With half a turn of this handle, a gloved finger (20 N at most) opens a spring-shut valve, and the handle must then stay open by itself. It hangs on a 3.05 mm pin through a 6.9 mm stem with a ball end. When shut, the pin is 4.9 mm above a flat PTFE ring, 15 mm wide (friction 0.12), flush in the top of a 20 mm neck; pressing on that ring, the handle has to raise the pin 2.1 mm against 73 to 103 N, yet leave the spring alone when shut. Standing upright, it has to pass a 20.5 mm panel hole and the neck's M20 × 1 nut, 18.9 mm inside its thread. A 60 N push on its end at either stop must do no harm. Fumes are about; make 5,000 a year.

The handle is its own cam, moulded in PP and parted between the cheeks, so no seam crosses the sliding face.

The cam is 11.5 mm across, its centre 1.25 mm above and 0.7 mm ahead of the pin. Shut, its underside is 4.5 mm from the pin, 0.4 mm clear of the ring. Open, a flat 7.0 mm from the pin lies on the ring. The high point, 7.18 mm, passes 29° earlier, so the spring holds it there.

With an eccentricity of 1.43 mm and a friction arm near 1 mm, the 22.5 mm paddle needs 103 × 2.43 / 22.5 = 11 N.

A fork 7.2 mm wide straddles the stem, and its round back meets the stem at both ends of the swing as the stop. The heel's underside slopes up by 0.8 mm, so a push on the shut paddle presses the valve shut and doesn't at once prise it open. The paddle is cored against sinks. Upright, the handle is 11.5 by 13.5 mm, 17.7 mm across the corners, so the nut passes over it; but it stands 1.25 mm off the neck's middle, so the nut has to be slipped about 1 mm sideways once it is off the thread. The 60 N push must be tested.

The part in build123d (millimetres):

```python
"""Cam lever. The origin is the pin's axis; the paddle points to -X."""

from math import radians, tan
from build123d import *

ROOT = 0.5
DRAFT = 0.5  # degrees
SLOPE = tan(radians(DRAFT))
LEVER_W, LEVER_L, PADDLE_T = 13.5, 22.5, 7
HEEL_L, CAM_D, CAM_THROW, CAM_AHEAD = 7.5, 11.5, 2.5, 0.7
CAM_R, CAM_UP = CAM_D / 2, CAM_THROW / 2
FORK_W = 7.2
HEEL_RISE = 0.8  # keeps the heel off the neck, so that a push on the shut paddle presses the poppet down and doesn't prise it up
HOLLOW_X, HOLLOW_L, HOLLOW_W, HOLLOW_H = -14, 11.5, 8, 4  # under the paddle
PIN_D = 3
DROOP = 2  # degrees under level at which the unloaded lever lies on its stop when shut
LIP_LEAN = DROOP * (CAM_R - CAM_UP) / CAM_D  # the fork's back meets the stem at both ends of the swing
GUIDE_D = 7
STEM_D = GUIDE_D - 0.1


def pocket(length, width, depth):
    """What a mould's core takes out from below: drafted, with round corners."""
    with BuildPart() as core:
        with BuildSketch():
            RectangleRounded(length, width, 1.6 * ROOT)
        extrude(amount=depth, taper=DRAFT)
        fillet(core.edges().group_by(Axis.Z)[-1], ROOT)
    return core.part


def fork():
    """The room between the lever's cheeks. Its round back swings over the stem's ball end, and cradles the stem at both stops."""
    back = Plane.XY * Location((-STEM_D / 2, 0, CAM_UP + CAM_R), (0, LIP_LEAN, 0))
    with BuildPart() as room:
        with BuildSketch(back):
            with Locations((FORK_W / 2, 0)):
                Circle(FORK_W / 2)
                Trapezoid(FORK_W + 2 * CAM_D * SLOPE, CAM_D, 90 - DRAFT, rotation=90, align=(Align.CENTER, Align.MAX))
        extrude(amount=2 * CAM_D, both=True)
    return room.part


drilled = True

heel = -HEEL_L - CAM_AHEAD
with BuildPart() as lever:
    with BuildSketch(Plane.XZ) as profile:
        with Locations((CAM_AHEAD, CAM_UP)):
            Circle(CAM_R)
            Polygon((0, CAM_R), (heel, CAM_R), (heel, HEEL_RISE - CAM_R), (0, -CAM_R), align=None)
            Rectangle(LEVER_L + CAM_AHEAD, PADDLE_T, align=(Align.MAX, Align.CENTER))
        fillet(profile.vertices().sort_by_distance((-HEEL_L, CAM_UP))[:2], ROOT)
    extrude(amount=LEVER_W / 2)
    draft(lever.faces().filter_by(Plane.XZ, reverse=True), Plane.XZ, DRAFT)
    mirror(about=Plane.XZ)
    add(fork(), mode=Mode.SUBTRACT)
    with Locations((HOLLOW_X, 0, CAM_UP - PADDLE_T / 2)):  # paddle cored from below
        add(pocket(HOLLOW_L, HOLLOW_W, HOLLOW_H), mode=Mode.SUBTRACT)
    if drilled:
        with Locations(Plane.XZ):
            Hole(PIN_D / 2)

result = lever.part
```
